- Joins an air actuator's shaft to a gear below it that turns two magnets.
- Datum: the lower end of the actuator's shaft, z up.
- Shaft: 16.98 mm in diameter, with a 5 × 5 × 36 key that starts at z = 5 and stands 2 mm proud.
- Gear: a hardened tongue 13.8 mm wide across a 29 mm diameter, hollow inside 23 mm. It reaches from z = −1 to 9. Its middle lies 1 mm off the axis, on the side away from the key.
- The shaft makes half a turn between two stops, clockwise seen from above to switch the magnets on.
- At rest the tongue is turned 8 degrees ahead of square to the key, clockwise seen from above. Until the actuator is on, the magnets draw the tongue back those 8 degrees.
- The two axes may be slightly offset. The joint closes blind as the actuator is lowered.
- It turns in a bore of 30.02 mm.
- Torque 14 N m in use, 36 at most, reversing every cycle.
- 300 a year.

The joint has to close unseen and accept a little offset, so a slot that drops over the tongue suits better than a clamped sleeve.

The hub is turned from 42CrMo4 bar as sold, 29 mm in diameter and 42 long, which leaves 0.5 mm all round. The bore is reamed to 17 and the keyway broached right through.

The slot is 14 mm wide, 0.2 more than the tongue, and 10 deep, so 1 mm stays free above the tongue. A 0.5 mm lead-in guides it on, and with the play catches 0.6 mm. The slot is 1 mm off centre, away from the keyway, and it is milled 8 degrees ahead of square to the keyway, clockwise seen from above.

The free tongue lies 8 degrees behind the slot, 13 × sin 8° = 1.8 mm at its ends, which the lead-in doesn't catch. So the shaft is first turned anticlockwise to its stop, and the actuator is lowered 8 degrees anticlockwise of its place, then turned clockwise until its screw holes line up. At that stop the off-centre slot also keeps the actuator from going on half a turn out. At the other stop it would go on that way, and the magnets would end 8 degrees short of dead centre and could drop the load when the air fails.

At 36 N m the tongue presses with 36 / 0.022 = 1,640 N on about 3.4 × 8 mm, 60 MPa, which the alloy steel bears with grease. An M4 set screw at z = 28 keeps the hub from sliding down.

The part in CadQuery (millimetres):

```python
"""Coupling hub. Keyed to the actuator's shaft; its two jaws, turned ahead of the keyway, take the rear gear's greased tongue and forgive a small offset."""

import cadquery as cq

LEAD_IN = 0.5  # chamfer on the hub's ends, the bore and the slot
PAST_CENTRE = 8  # degrees that the tongue leads the actuator; backlash takes 2 of it and the two magnets' pole errors 2 each at most
KEY_W = 5
KEYWAY_R = 10.8
TONGUE_W = 14
TONGUE_L = 10
TONGUE_ASIDE = 1
SHAFT_D = 17
HUB_D, HUB_L = 29, 42
HUB_SCREW_Z = 28

half = TONGUE_W / 2
slot = (
    cq.Workplane("XZ")
    .center(-TONGUE_ASIDE, 0)
    .polyline([(-half - LEAD_IN, 0), (half + LEAD_IN, 0), (half, LEAD_IN), (half, TONGUE_L), (-half, TONGUE_L), (-half, LEAD_IN)])
    .close()
    .extrude(HUB_D, both=True)
    .rotate((0, 0, 0), (0, 0, 1), -PAST_CENTRE)
)
keyway = cq.Workplane("XY").box(KEYWAY_R, KEY_W, HUB_L, centered=(False, True, False))
screw_hole = cq.Workplane("XZ", origin=(0, HUB_D / 2, HUB_SCREW_Z)).circle(4 / 2).extrude(HUB_D / 2)

hub = (
    cq.Workplane("XY")
    .circle(HUB_D / 2)
    .extrude(HUB_L)
    .edges("%CIRCLE")
    .chamfer(LEAD_IN)
    .faces(">Z")
    .workplane(origin=(0, 0, HUB_L))
    .cskHole(SHAFT_D, SHAFT_D + 2 * LEAD_IN, 90)
    .cut(slot)
    .cut(keyway)
    .cut(screw_hole)
)

result = hub
```
